- Seals a flush plastic cover on a robot's upper arm against dust and spray (IP54).
- The cover's outline: a half circle of 63.5 mm radius about the datum, then sides that run to a straight edge 64 mm away and 123 mm long, with corners of 12 mm radius.
- It lies on a flat metal ledge under the cover's edge. The ledge reaches 5 mm inward from that outline; beyond it is an open window.
- With the cover screwed down, 1 mm of height is left between rim and ledge. Three screws hold the cover, up to 115 mm apart, so the rim can take little pressure.
- It must stay in place when the cover is lifted off.
- 1,000 a year.

With screws 115 mm apart the rim would bow over a firm rubber, so I choose a soft foam. It is self-adhesive and stays on the ledge when the cover comes off.

The strip is 1.5 mm thick and is squeezed to 1 mm, by a third of its height, which leaves some squeeze where the rim lifts between screws. It follows the cover's outline and is 4 mm wide. On the 5 mm ledge that leaves 1 mm to the window, so a slightly crooked gasket doesn't hang over the edge.

It is cut in one closed piece with a steel-rule die, so there is no butt joint to leak.

CAD program (FreeCAD, mm):

```python
"""Shoulder gasket."""

import math
import FreeCAD as App
import Part
from FreeCAD import Vector

GASKET_T = 1.5
GASKET_W = 4

SHOULDER_COVER = dict(r=63.5, edge=64, half=61.5, corner=12)


def cover_outline(cover, inset=0):
    r, half = cover["r"] - inset, cover["half"] - inset
    edge = cover["edge"] - inset
    radius = max(cover["corner"] - inset, 2)

    # Rounded corners between the sloping sides and the straight edge
    slope = math.atan2(r - half, edge)
    middle = (math.pi / 2 - slope) / 2
    setback = radius * math.tan(middle)
    side_x = edge - setback * math.cos(slope)
    side_y = half + setback * math.sin(slope)
    edge_y = half - setback
    mid_x = edge - radius + radius * math.cos(middle)
    mid_y = edge_y + radius * math.sin(middle)

    return Part.Face(Part.Wire([
        Part.Arc(Vector(0, r, 0), Vector(-r, 0, 0), Vector(0, -r, 0)).toShape(),
        Part.LineSegment(Vector(0, -r, 0), Vector(side_x, -side_y, 0)).toShape(),
        Part.Arc(Vector(side_x, -side_y, 0), Vector(mid_x, -mid_y, 0), Vector(edge, -edge_y, 0)).toShape(),
        Part.LineSegment(Vector(edge, -edge_y, 0), Vector(edge, edge_y, 0)).toShape(),
        Part.Arc(Vector(edge, edge_y, 0), Vector(mid_x, mid_y, 0), Vector(side_x, side_y, 0)).toShape(),
        Part.LineSegment(Vector(side_x, side_y, 0), Vector(0, r, 0)).toShape(),
    ]))


cover = SHOULDER_COVER

gasket = cover_outline(cover).extrude(Vector(0, 0, GASKET_T))
gasket = gasket.cut(cover_outline(cover, GASKET_W).extrude(Vector(0, 0, GASKET_T)))

result = gasket
Part.show(result)
```
